This body houses the screw drive of an underwater gripper, dry inside at 15 bar outside. Count lengths from its front end.

Two clamps grip it on a 38.1 mm diameter. Both end caps have 15 mm spigots: 34.28 mm across for the first 7 mm, then 32.94 mm, with an O-ring that is 34 mm across when free. Radial M3 screws sit 4.5 mm from each end, four in front at 45 degrees to the vertical, three behind at 60, 180 and 300 degrees.

A 19 mm nut travels back to 68 mm. The screw's collar, with a thrust bearing on each side, is 21 mm across and 20.9 mm long, and its front face sits at 78 mm; the screw is 8 mm. Behind follow a 7 mm cover and a motor, 32 x 93 mm plus 4 mm terminals, held by M3 x 40 screws on a 26 mm circle. Leave 8 mm for wires.

Closing pushes forward with 1,450 N, briefly 2,900 N. Opening pushes back just as hard, and pulls the front cap forward with the same force. Hauling pulls 980 N. Sixty a year.

The thrust has to end in the body, so I bore a solid 6061-T6 bar from both ends and leave a wall across it. No joint or inserted ring then carries the closing thrust.

The wall runs from 72 to 99 mm. Its rear pocket, 21.5 mm across and 21 deep, takes collar and bearings. The 6 mm web in front carries the closing force: 2,900 / (π x 21.5 x 6) = 7 MPa in shear. Four long screws pass through the wall and clamp cover and motor behind it. On opening, the cover takes the thrust and these screws hold it: 2,900 / (4 x 5.03) = 144 MPa in tension, where A4-70 screws yield at 450.

The bore is 33 mm, which leaves 2.55 mm of wall and about 12 MPa of hoop stress at 15 bar. Each mouth is opened to 34.4 mm for 7 mm, then tapers. The free O-ring passes the screw holes without touching their edges and is squeezed only afterwards.

Behind the wall, cover, motor, terminals, wires and rear spigot bring the length to 226 mm. In a haul, the four front screws share 980 N, about 49 MPa in shear. Opening loads them harder: 2,900 N makes 144 MPa, where A4-70 screws yield at about 260 in shear. Each then presses on the mouth's 1.85 mm wall with 725 / (3 x 1.85) = 131 MPa, under half the yield of 6061-T6.

The model, in CadQuery:

```python
"""Grabber tube.

z = 0 is the pivot of the jaws, 73 mm ahead of the tube's front end; the tube runs from there toward -z. X lies level."""

import math
import cadquery as cq

SPIGOT_SCREW = 4.5
RELIEF, RELIEF_L, RELIEF_CONE = 1.4, 7, 2  # the tube's mouths: wider than the free O-ring until it has passed the screw holes
NOSE_SCREWS = (45, 135, 225, 315)
GRAB_D, GRAB_BORE, GRAB_L, HEAD_L, GRAB_WALL = 38.1, 33, 226, 73, (-172, -145)
GRAB_TAIL_SCREWS = (60, 180, 300)
LEAD_SCREW = 8
THRUST_D = 21
THRUST_SEAT = -151
MOTOR_PCD = 26


def turned(*corners):
    """A round piece, from the corners (diameter, z) of its half section."""
    return cq.Workplane("XZ").polyline([(d / 2, z) for d, z in corners]).close().revolve(360, (0, 0, 0), (0, 1, 0))


def polar(r, angle):
    return r * math.cos(math.radians(angle)), r * math.sin(math.radians(angle))


def radial(r, z, angles):
    """Planes round a cylinder that look outward."""
    return [cq.Plane(origin=(*polar(r, a), z), xDir=(0, 0, 1), normal=(*polar(1, a), 0)) for a in angles]


def mouth(bore, z, inward):
    """Corners of a bore that takes a cap, from its chamfered mouth at z inward."""
    return [(bore + RELIEF + 2 * 0.4, z), (bore + RELIEF, z + inward * 0.4),
            (bore + RELIEF, z + inward * RELIEF_L), (bore, z + inward * (RELIEF_L + RELIEF_CONE))]


MOTOR_SCREWS = [polar(MOTOR_PCD / 2, a) for a in NOSE_SCREWS]

(back, front), end, way, pocket = GRAB_WALL, -HEAD_L - GRAB_L, LEAD_SCREW + 0.5, THRUST_D + 0.5
tube = turned(*mouth(GRAB_BORE, end, 1)[::-1], (GRAB_D, end), (GRAB_D, -HEAD_L), *mouth(GRAB_BORE, -HEAD_L, -1), (GRAB_BORE, front), (way, front),
              (way, THRUST_SEAT), (pocket, THRUST_SEAT), (pocket, back), (GRAB_BORE, back))
tube = tube.cut(cq.Workplane("XY", origin=(0, 0, back - 1)).pushPoints(MOTOR_SCREWS).circle(1.6).extrude(front - back + 2))
for plane in (*radial(GRAB_D / 2, -HEAD_L - SPIGOT_SCREW, NOSE_SCREWS), *radial(GRAB_D / 2, end + SPIGOT_SCREW, GRAB_TAIL_SCREWS)):
    tube = tube.cut(cq.Workplane(plane).circle(1.6).extrude(-4))

result = tube
```
